- The left hand pulls a hand truck back by this part.
- Datum: the top edge of the frame's upper brace, 868 mm above the floor. The part must stay above it.
- Upright: a channel ending 82 mm above the datum. A hollow of 13.5 mm radius runs along its web and seats the part.
- Two M6 bolts run across the truck at 24 and 69 mm and press the part into the hollow with 4 kN each, from a flat face opposite.
- A soft grip, 110 mm deep inside, goes over the free end and needs a 27 mm round.
- The hand should be 1,000 to 1,350 mm above the floor, behind the frame, and wider apart from the other hand than the uprights, which are 272 mm between seat centres.
- Load: 280 N backward, 290 mm above the datum.
- 8,000 a year; outdoors.

Seat and grip both want a 27 mm round, so one bent tube does it all: 6061-T6 with a 3 mm wall. The bend stretches its outside by 13.5 / 87 = 16%, and T6 bears only about 10%, so the tube is bent in T4 and then aged to T6.

A straight stem of 153 mm starts 1 mm above the brace. One bend of 53° at 87 mm radius, 3.2 diameters, leads into a straight arm of 165 mm, long enough for the grip. The free end is about 1,191 mm above the floor. The arm points backward and 20° outward, which puts the middles of the hands 356 mm apart.

Above the upper bolt the pull has a lever of 221 mm: 280 N × 0.221 m = 62 N m. The tube's modulus is 1,225 mm³, so it sees 51 MPa against a yield of 240 MPa. The 6.6 mm bolt holes run across the truck, so they lie at the sides of the tube, where a backward pull hardly stresses it.

Both ends have a 1 mm outer chamfer; at the top it leads the grip on.

The part in CadQuery (millimetres):

```python
"""Left handle.

z = 0 is its lower end, 1 mm above the datum (the brace's top edge).
It is bent toward +x, which on the truck points backward and 20 degrees outward.
"""

from math import cos, pi, radians, sin
import cadquery as cq

BRACE_Z = 328
BRACE_PITCH = 236
TOP_H = 76
TOP_PITCH = 60
TOP_ZS = [BRACE_Z + 2 * BRACE_PITCH + i * TOP_PITCH for i in (0, 1)]
TOP_Z = sum(TOP_ZS) / 2
M6_HOLE = 6.6
HANDLE_BOLT_Z = 892
BOLT_PITCH = 45
HANDLE_ZS = [HANDLE_BOLT_Z, HANDLE_BOLT_Z + BOLT_PITCH]
TUBE_D, TUBE_WALL, BEND_R = 27, 3, 87  # the truck's folding nose extension, another part, shares this tube and former
HANDLE_STEM, HANDLE_BEND, HANDLE_ARM, HANDLE_SPLAY = 153, 53, 165, 20
HANDLE_Z = TOP_Z + TOP_H / 2 + 1
LEAD_IN = 1


def bolt_line(zs, base=0):
    """Places for holes along x at the heights zs, in a piece whose origin is at the height base."""
    return [(0, z - base) for z in zs]


def splay(side):
    """The angle about z that turns a handle, which is bent toward +x, to point backward and outward."""
    return 90 - side * HANDLE_SPLAY


side = -1

bend = radians(HANDLE_BEND)
path = (
    cq.Workplane("XZ")
    .lineTo(0, HANDLE_STEM)
    .tangentArcPoint(
        (BEND_R * (1 - cos(bend)), HANDLE_STEM + BEND_R * sin(bend)), relative=False
    )
    .polarLine(HANDLE_ARM, 90 - HANDLE_BEND)
)
handle = (
    cq.Workplane("XY")
    .circle(TUBE_D / 2)
    .circle(TUBE_D / 2 - TUBE_WALL)
    .sweep(path)
)
# the outer edge of each end
handle = (
    handle.faces("%PLANE")
    .edges()
    .filter(lambda e: e.Length() > pi * (TUBE_D - TUBE_WALL))
    .chamfer(LEAD_IN)
)
bolts = (
    cq.Workplane("YZ")
    .pushPoints(bolt_line(HANDLE_ZS, HANDLE_Z))
    .circle(M6_HOLE / 2)
    .extrude(TUBE_D, both=True)
    .rotate((0, 0, 0), (0, 0, 1), -splay(side))
)

result = handle.cut(bolts)
```
